- Sets the distance between a motor's rear bearing and its resolver, and passes on the clamping force of the shaft nut.
- Datum: rear face of the bearing's inner ring. The resolver's sleeve, 15 mm outside, starts 5.5 mm behind it.
- Shaft 9.5 mm diameter, of magnetic steel, with strong rotor magnets farther forward. Stray flux along the shaft disturbs the resolver.
- The bearing asks for a flat abutment of at least 16.2 mm diameter. Its inner ring is 18.4 mm outside, and the seal beyond must not be touched.
- It turns at 3000 rpm inside a fixed 24 mm opening.
- 6,000 a year.

Ordinary steel would give the shaft's stray flux a broad path into the resolver. Stainless 303 is practically non-magnetic, turns well and is stiff enough to stay true under the nut. The spacer is turned from bar.

The length is 5.5 mm, exactly the distance asked. The outside is 17 mm. With 0.4 mm chamfers the flat face still reaches 16.2 mm, which the bearing needs, and it stays inside the 18.4 mm inner ring, clear of the seal. It leaves 3.5 mm all round in the fixed opening.

The bore is 9.6 mm on the 9.5 mm shaft, a loose clearance fit with 0.1 mm of play. The end faces do the locating, so a press fit would only make the resolver harder to service.

CAD program (FreeCAD, mm):

```python
"""Resolver spacer."""

import FreeCAD as App
import Part
from FreeCAD import Vector

FLANGE_T = 7
RING_EDGE = 0.4
HOUSING_L = 177
HOUSING_END = FLANGE_T + HOUSING_L
REAR_BEARING, REAR_BEARING_Z = (12, 32, 10, 18.4), 171.5  # 6201-2RS C3, floating
REAR_BEARING_END = REAR_BEARING_Z + REAR_BEARING[2]
WAVE_ROOM = 3.5
SHIELD_WALL = 2
SPRING_SEAT = REAR_BEARING_END + WAVE_ROOM - HOUSING_END
RESOLVER_SEAT = SPRING_SEAT + SHIELD_WALL
RESOLVER_Z = HOUSING_END + RESOLVER_SEAT
SPACER_D, SPACER_BORE, SPACER_L = 17, 9.6, RESOLVER_Z - REAR_BEARING_END  # its face is the abutment of 16.2 that a 6201 asks for


def make_ring(bore, outside, z0, z1, edge):
    """A ring, its four edges chamfered by edge."""
    base = Vector(0, 0, z0)
    ring = Part.makeCylinder(outside / 2, z1 - z0, base).cut(Part.makeCylinder(bore / 2, z1 - z0, base))
    return ring.makeChamfer(edge, [e for e in ring.Edges if isinstance(e.Curve, Part.Circle)])


def make_spacer():
    return make_ring(SPACER_BORE, SPACER_D, 0, SPACER_L, RING_EDGE)


result = make_spacer()
Part.show(result)
```
